- This part closes the top of a steam steriliser. It sits on the lid's ring, which bolts hold down.
- Lid ring: 304 steel, 400 mm bore, 446 mm outside, with a flat top. The joint must be steam-tight and leave no step in the bore.
- Two valve bosses of 304, each 22 mm across and 14 mm long, stand upright on one diameter, 110 mm either side of the centre. Their upper faces are 38 mm above the ring's top.
- Pressure from below: 2.2 bar at 134 °C in use, and 2.86 bar in a cold water test, without lasting bend.
- The lid is lifted by hand, so weight counts.
- The inside meets steam and descaler, the outside disinfectant.
- Quantity: 1,500 a year.

Shape saves the weight here. A flat 5 mm plate, clamped at 200 mm radius, would see 0.75 × 0.286 × 200² / 5² = 343 MPa in the water test, and 304 yields at about 210. Dished to a 768 mm radius, the same sheet carries the pressure mostly as tension: 0.286 × 766 / (2 × 5) = 22 MPa in the crown. The tight corner at the edge bends as well, and that is to be tested.

- The dome is pressed from a round 304 blank, trimmed, and polished for wiping.
- Its edge turns down through a 17 mm outside radius into a straight rim about 2 mm high. The rim is 410 mm outside and 400 mm inside, so it stands on the ring flush with the bore and can be welded all round.
- Total height is 43 mm.
- The two 22.4 mm holes are pierced after pressing, so that forming cannot pull them oval. They leave 0.2 mm round each boss for its weld.

CAD program (build123d, mm):

```python
"""Lid dome."""

from math import radians, sin
from build123d import *

BORE_R = 200
DOME_T = 5
BOSS_HOLE = 22.4
DOME = dict(r=BORE_R + DOME_T, flat=0, knuckle=17, angle=14.5, height=43)
VALVE_X = 110
DOME_HOLES = [(x, 0, BOSS_HOLE) for x in (-VALVE_X, VALVE_X)]


def rod(d, low, high):
    return Solid.make_cylinder(d / 2, high - low, Plane.XY.offset(low))


def dish(r, flat, knuckle, angle, height, inset=0):
    """The solid inside a dished head that stands on its crown; inset gives a parallel face."""
    crown = knuckle + (r - flat - knuckle) / sin(radians(angle))
    with BuildPart() as body:
        with BuildSketch(Plane.XZ):
            with BuildLine():
                if flat:
                    Line((0, inset), (flat, inset))
                first = JernArc((flat, inset), (1, 0), crown - inset, angle)
                second = JernArc(first @ 1, first % 1, knuckle - inset, 90 - angle)
                Polyline(second @ 1, (r - inset, height), (0, height), (0, inset))
            make_face()
        revolve(axis=Axis.Z)
    return body.part


def pierced(sheet, holes, face=Location(), depth=12):
    """The sheet with round holes (x, y, d) in one face."""
    with BuildPart() as plate:
        add(sheet)
        add([face * Pos(x, y) * rod(d, -depth / 2, depth / 2) for x, y, d in holes], mode=Mode.SUBTRACT)
    return plate.part


sizes = DOME
t = DOME_T
holes = DOME_HOLES

with BuildPart() as dished:
    add(dish(**sizes))
    add(dish(**sizes, inset=t), mode=Mode.SUBTRACT)

result = pierced(dished.part, holes, depth=sizes["height"])
```
